We need the closure for the rod end of a 20 mm air cylinder. It seals the end and guides a 10 mm piston rod.

Measure depth inward from the cylinder's front face. The mouth is 22 mm wide. At 3.7 mm a cone, 20 degrees a side, narrows from 21.8 to a 21 mm step, which runs to 11.4 mm; a second cone, equally steep, leads from there into the 20 mm bore, which begins at 12.7 mm. A 1 mm retaining ring with a 19.2 mm hole lies from 2.1 to 3.1 mm. Air enters the step between 9 and 11 mm deep and must reach the bore. The piston comes no nearer than 12.7 mm. With the rod drawn in, its spanner flats end level with the front face.

It takes an 18.5 × 1.5 O-ring, a 10 × 12 × 7 press-in bush and a 10 × 14 × 3.2 rod seal with wiper. Air at 10 bar pushes it outward. Nothing may stand out of the front face. Make 2,000 a year.

Air at 10 bar on the 21 mm step, less the rod, pushes with 268 N. Aluminium 6061-T6 carries that easily, so I turn the head from bar and anodise it.

The flange, bush seat and seal groove are cut in one chucking, which keeps the rod central. The flange is 20.92 mm in the 21 mm step, and its O-ring groove is 18.6 mm across. That leaves 1.2 mm for a 1.5 mm cord, a 20% squeeze. A conical rim, 21.8 mm wide, rests between the ring and the cylinder's cone.

Behind the flange the spigot is only 18 mm wide, so air flows round it through a gap of 1.5 mm in the step and at least 1.2 mm in the cone behind it. It ends at 12.2 mm, clear of the piston. The 17 mm boss passes through the ring and ends flush with the front face.

CAD program (build123d, mm):

```python
"""Front head. Outer face on z = 0. Air from the front port flows round the inner spigot."""

import math
from build123d import *

EDGE = 0.3
RING_AT = 2.1
STEP_D = 21
CONE_D, LEAD_ANGLE = 21.8, 20  # the cylinder's outer cone leads the O-ring into the step, and the head stops on it
LEAD_TAPER = 2 * math.tan(math.radians(LEAD_ANGLE))
RING_T = 1
FLANGE_D, FLANGE_RIM, FLANGE_T = STEP_D - 0.08, 0.4, 4.6  # a conical rim lies between the ring and the body's cone, with 0.2 of end play
FLANGE_AT = RING_AT + RING_T
FLANGE_END = FLANGE_AT + FLANGE_T
FLANGE_CONE = FLANGE_RIM + (CONE_D - FLANGE_D) / LEAD_TAPER
GLAND_D = 18.6
GLAND_W = 2
GLAND_LAND = 0.8
HEAD_BOSS_D, HEAD_D = 17, 18  # the boss ends flush with the front face
HEAD_LIP_D, HEAD_LIP, HEAD_LAND_D, HEAD_LAND = 12, 1, 10.4, 0.8  # the seal lies behind the rod's flats
ROD_SEAL_D = 14
ROD_SEAL_GROOVE = 3.4
BEARING_D, BEARING_L = 12, 7  # H7 seat of an ISO 3547 wrapped bush, whose bore comes to size as it is pressed in
HEAD_L = HEAD_LIP + ROD_SEAL_GROOVE + HEAD_LAND + BEARING_L


def half_section(outline):
    """A sketch beside the z axis, from (diameter, z) corners."""
    with BuildSketch(Plane.XZ) as sketch:
        Polygon(*[(d / 2, z) for d, z in outline], align=None)
    return sketch.sketch


def flange_outline(z):
    """Rim of the head from the retaining ring at z inward: cone, O-ring groove and pilot land."""
    land = z + FLANGE_T - GLAND_LAND
    return [(CONE_D, z), (CONE_D, z + FLANGE_RIM), (FLANGE_D, z + FLANGE_CONE), (FLANGE_D, land - GLAND_W), (GLAND_D, land - GLAND_W), (GLAND_D, land),
            (FLANGE_D, land), (FLANGE_D, z + FLANGE_T - EDGE), (FLANGE_D - 2 * EDGE, z + FLANGE_T)]


seal_end, seat = HEAD_LIP + ROD_SEAL_GROOVE, HEAD_L - BEARING_L
with BuildPart() as head:
    revolve(half_section([(HEAD_LIP_D + 2 * EDGE, 0), (HEAD_BOSS_D - 2 * EDGE, 0), (HEAD_BOSS_D, EDGE), (HEAD_BOSS_D, FLANGE_AT), *flange_outline(FLANGE_AT),
                          (HEAD_D, FLANGE_END), (HEAD_D, HEAD_L - EDGE), (HEAD_D - 2 * EDGE, HEAD_L),
                          (BEARING_D + 2 * EDGE, HEAD_L), (BEARING_D, HEAD_L - EDGE), (BEARING_D, seat), (HEAD_LAND_D, seat),  # bearing seat
                          (HEAD_LAND_D, seal_end), (ROD_SEAL_D, seal_end), (ROD_SEAL_D, HEAD_LIP), (HEAD_LIP_D, HEAD_LIP), (HEAD_LIP_D, EDGE)]), Axis.Z)  # seal groove

result = head.part
```
